Our test cell stands on four legs of 50 mm square steel tube, welded into a frame. Please design what goes between each leg and the floor. Take the cabinet's outer corner as datum: the leg covers 0 to 50 mm both ways, and nothing may stand out past its two outer faces. A bottom rail, 50 mm wide, runs inward along each of those faces with its underside 80 mm above the floor. Each foot is held by two M12 floor anchors, one along each rail. The cell may weigh 400 kg, and on an uneven floor two feet can carry all of it, so count on 2 kN. One piece should fit all four corners. The hall is dry. We need 80 a year.

An L of 6 mm steel plate does this: laser-cut, welded under the leg and coated with the frame. It keeps to the two outer faces and runs 115 mm along each rail. Its arms are 64 mm wide, which leaves a 14 mm ledge inside the leg for the weld.

The 18 mm anchor holes lie 90 mm along and 32 mm in, on the middle of each arm. That puts 31 mm between hole and leg, enough for a washer and a spanner. The holes are under the rails with 74 mm of height, so the floor has to be drilled before the cell is set down. The usual 13 mm holes are too tight for that: they leave an M12 anchor 0.5 mm each way, and eight anchors drilled into concrete won't all sit that close to a welded frame. So the holes are 18 mm, which gives 3 mm each way, with a washer 37 mm across and 3 mm thick under each nut or bolt head.

The L is symmetrical about its diagonal, so turning it serves every corner. Its area is about 10,100 mm², and 2 kN presses on the floor with only 0.2 MPa.

CAD program (CadQuery, mm):

```python
"""Foot plate."""

import cadquery as cq

SQUARE_R = 5
FOOT_PLATE = 115
FOOT_PLATE_T = 6


def corner_shape(length, width):
    return [(0, 0, SQUARE_R), (length, 0, 3), (length, width, 3), (width, width, 6), (width, length, 3), (0, length, 3)]


points = corner_shape(FOOT_PLATE, 64)
t = FOOT_PLATE_T

flat = cq.Workplane("XY").polyline([(u, v) for u, v, radius in points]).close().extrude(t)
for u, v, radius in points:
    flat = flat.edges(cq.selectors.NearestToPointSelector((u, v, t / 2))).fillet(radius)

# for M12 floor anchors, with 3 each way for their error in the concrete
flat = (
    flat.faces(">Z")
    .workplane(origin=(0, 0, t))
    .pushPoints([(32, 90), (90, 32)])
    .hole(18)
)

result = flat
```
